This wheel turns one rotor of a toy quadcopter at up to 5,250 rpm and passes 4.4 mN m, or 11 mN m when the propeller is blocked. It is driven at a centre distance of 11.2 mm by a pinion of 9 teeth, module 0.35, 20°, shifted by +0.45, for a ratio of 6.11. Heights count down from the lower face of a 2 x 4 mm bronze bush: the 1.97 mm shaft, knurled over its last 3.5 mm, ends at 3.8 mm, the pinion spans 2.1 to 5.4 mm, the motor's holder reaches down to 1.9 mm and the pod's floor lies at 6.3 mm. The nearest wall is 10.3 mm from the axis. The wheel also bears 0.4 N of lift up against the bush, with 0.3 mm of end play; 800,000 are needed a year.

The ratio gives 55 teeth, shifted by -0.45 to keep the 11.2 mm centre distance. Acetal slides well on bronze and moulds accurately at this size.

- **Teeth.** The face is 2 mm wide. At 11 mN m the tooth force is 11 / 9.6 = 1.1 N, or about 5 MPa at the root. The upper tooth ends are chamfered, so the pinion finds the mesh when it comes down from above.
- **Hub.** It is 4 mm across, to match the bush's face, and takes the lift. The bore is blind and 3.5 mm deep. The shaft is pressed to its floor, which sets the end play without a gauge. The bore is 0.08 mm under the shaft, so the knurl bites.
- **Web.** Five spokes 1.1 mm thick save mass. Sections near 1 mm throughout cool evenly, but the spokes still draw the rim in a little where they join it; a full web would keep it rounder. Even 0.04 mm out of round changes the backlash of 0.08 mm by only 2 x 0.04 x tan 20° = 0.03 mm.

CAD program (CadQuery, mm):

```python
"""Main gear. z = 0 on its underside, 4.6 mm below the bush's lower face while the rotor rests; z points up."""

import math
import cadquery as cq

DRAFT = 0.6
PRESS = 0.08
MODULE = 0.35
GEAR_TEETH = 55
SHIFT = 0.45
BACKLASH = 0.08
TOOTH_LEAD = 0.4
GEAR_FACE = 2
GEAR_HUB_D = 4
GEAR_RIM_D = 16.2
GEAR_SPOKES = 5
JOURNAL_D = 1.97
KNURL_L = 3.5
BORE_FLOOR = 0.8


def polar(radius, angle):
    return radius * math.cos(math.radians(angle)), radius * math.sin(math.radians(angle))


def peg(d, start, end, draft=DRAFT):
    """A boss or core pin along z: d across at start, growing toward end by its draft."""
    length = abs(end - start)
    cone = cq.Solid.makeCone(d / 2, d / 2 + length * math.tan(math.radians(draft)), length,
                             cq.Vector(0, 0, start), cq.Vector(0, 0, end - start))
    return cq.Workplane(obj=cone)


def rod(d, start, end):
    return cq.Workplane("XY", origin=(0, 0, min(start, end))).circle(d / 2).extrude(abs(end - start))


def teeth(count, shift, tip_d, thin):
    """The outline of an involute spur gear of 20 degrees, with a tooth on +x."""
    pitch = MODULE * count / 2
    base, root = pitch * math.cos(math.radians(20)), pitch - MODULE * (1.25 - shift)
    inv = lambda r: math.tan(a := math.acos(min(base / r, 1))) - a
    half = lambda r: math.degrees((MODULE * (math.pi / 2 + 2 * shift * math.tan(math.radians(20))) - thin) / (2 * pitch) + inv(pitch) - inv(r))
    start = max(base, root)
    middle, end = start + 0.4 * (tip_d / 2 - start), tip_d / 2
    outline = cq.Workplane("XY").moveTo(*polar(start, -half(start)))
    for k in range(count):
        at = lambda r, side, turn=0: polar(r, (k + turn) * 360 / count + side * half(r))
        outline = (
            outline.threePointArc(at(middle, -1), at(end, -1))
            .lineTo(*at(end, 1))
            .threePointArc(at(middle, 1), at(start, 1))
        )
        valley = [at(start, 1), at(root, 1), at(root, -1, 1), at(start, -1, 1)]
        for a, b in zip(valley, valley[1:]):
            if math.dist(a, b) > 1e-6:
                outline = outline.lineTo(*b)
    return outline.close()


def shaft_bore(mouth, way):
    """A blind seat for one end of the rotor shaft, which is pressed to its floor. A like seat in the propeller's driver takes the upper end; together they set the end play."""
    return rod(JOURNAL_D - PRESS, mouth, mouth + way * KNURL_L).union(
        peg(JOURNAL_D - PRESS, mouth + way * 0.3, mouth - way * 0.05, 20)
    )


tip, hub = MODULE * (GEAR_TEETH + 2 - 2 * SHIFT), BORE_FLOOR + KNURL_L
gear = (
    teeth(GEAR_TEETH, -SHIFT, tip, BACKLASH)
    .moveTo(0, 0)
    .circle(GEAR_RIM_D / 2)
    .extrude(GEAR_FACE)
    .intersect(peg(tip - 2 * TOOTH_LEAD, GEAR_FACE, 0, 50))  # the teeth's upper ends lead the pinion in
)

spoke = (
    cq.Workplane("XY")
    .box(GEAR_RIM_D / 2 - 0.4, 1.8, 1.1, centered=(True, True, False))
    .translate((GEAR_RIM_D / 4 + 0.5, 0, 0))
)
for k in range(GEAR_SPOKES):
    gear = gear.union(spoke.rotate((0, 0, 0), (0, 0, 1), k * 360 / GEAR_SPOKES))

result = gear.union(peg(GEAR_HUB_D, hub, 0)).cut(shaft_bore(hub, -1))
```
